A control box sits on the sheet cover of an outdoor cleaning robot, and its sockets hang down through a window in that cover. Rain running over the cover must not reach the window. Coordinates are from the middle of the box's underside.

- Underside: flat polycarbonate, 250 (x) by 150 (y), corners R8.
- Window: 38 wide and 106 long in y, with round ends, centred at x -90, y 0.
- Four spacers, 12 across, stand at x -62 and 76, y ±44. They hold the box 2 mm above the cover and carry the screws' force.
- The cover is powder coated and may be uneven by a few tenths.
- The seal should not show beyond the box.
- It is replaced whenever the box comes off. Range -10 to 60 °C, with sun on the cover.
- 300 a year.

The gap is fixed at 2 mm by the spacers, so the seal only has to be thicker and soft. Closed-cell EPDM foam of 3 mm is squeezed by a third, which takes up the cover's unevenness, and it doesn't soak up water. Soft foam pushes back with about 0.03 N/mm² at that squeeze, so the sheet's 28,600 mm² push with some 860 N, and the box's floor and the cover bow apart by some tenths of a millimetre between the spacers. The 1 mm of squeeze has room for that with a soft grade, but not with a firm one.

It is one flat sheet cut on a steel-rule die, a cheap tool for a piece that is thrown away at each service. The outline is 238 x 138 with R5 corners, 6 mm inside the box all round, so it stays out of sight.

The opening repeats the window. Between window and outer edge at least 10 mm of foam is left to seal, and between the window and the nearest spacer hole 4.5 mm. Four holes of 12.5 clear the spacers by a quarter of a millimetre, so the foam also closes round each screw.

The part in CadQuery (millimetres):

```python
"""Box gasket. Soft closed-cell EPDM; seals round the window in the cover and round the four spacers that set its squeeze.

x and y run from the middle of the box's underside; z runs up from the seal's own lower face, which lies on the cover. It is drawn unsqueezed.
"""

import cadquery as cq

BOX_L = 250
BOX_W = 150
BOX_RIM = 6
BOX_GASKET_T = 3
BOX_SPACER_D = 12
WINDOW_W = 38
PORT_FIRST = -34
WINDOW = ((-90, 0), (-90, PORT_FIRST))  # its middle and the centre of one end
BOX_BOLTS = [(x, y) for x in (-62, 76) for y in (-44, 44)]

GASKET_SIZE, GASKET_R, GASKET_HOLE = (BOX_L - 2 * BOX_RIM, BOX_W - 2 * BOX_RIM), 5, BOX_SPACER_D + 0.5
WINDOW_L = 2 * (WINDOW[0][1] - WINDOW[1][1]) + WINDOW_W

result = (
    cq.Workplane("XY")
    .box(*GASKET_SIZE, BOX_GASKET_T, centered=(True, True, False))
    .edges("|Z")
    .fillet(GASKET_R)
    .faces(">Z")
    .workplane(origin=(0, 0, 0))
    .pushPoints([WINDOW[0]])
    .slot2D(WINDOW_L, WINDOW_W, 90)
    .cutThruAll()
    .faces(">Z")
    .workplane(origin=(0, 0, 0))
    .pushPoints(BOX_BOLTS)
    .hole(GASKET_HOLE)
)
```
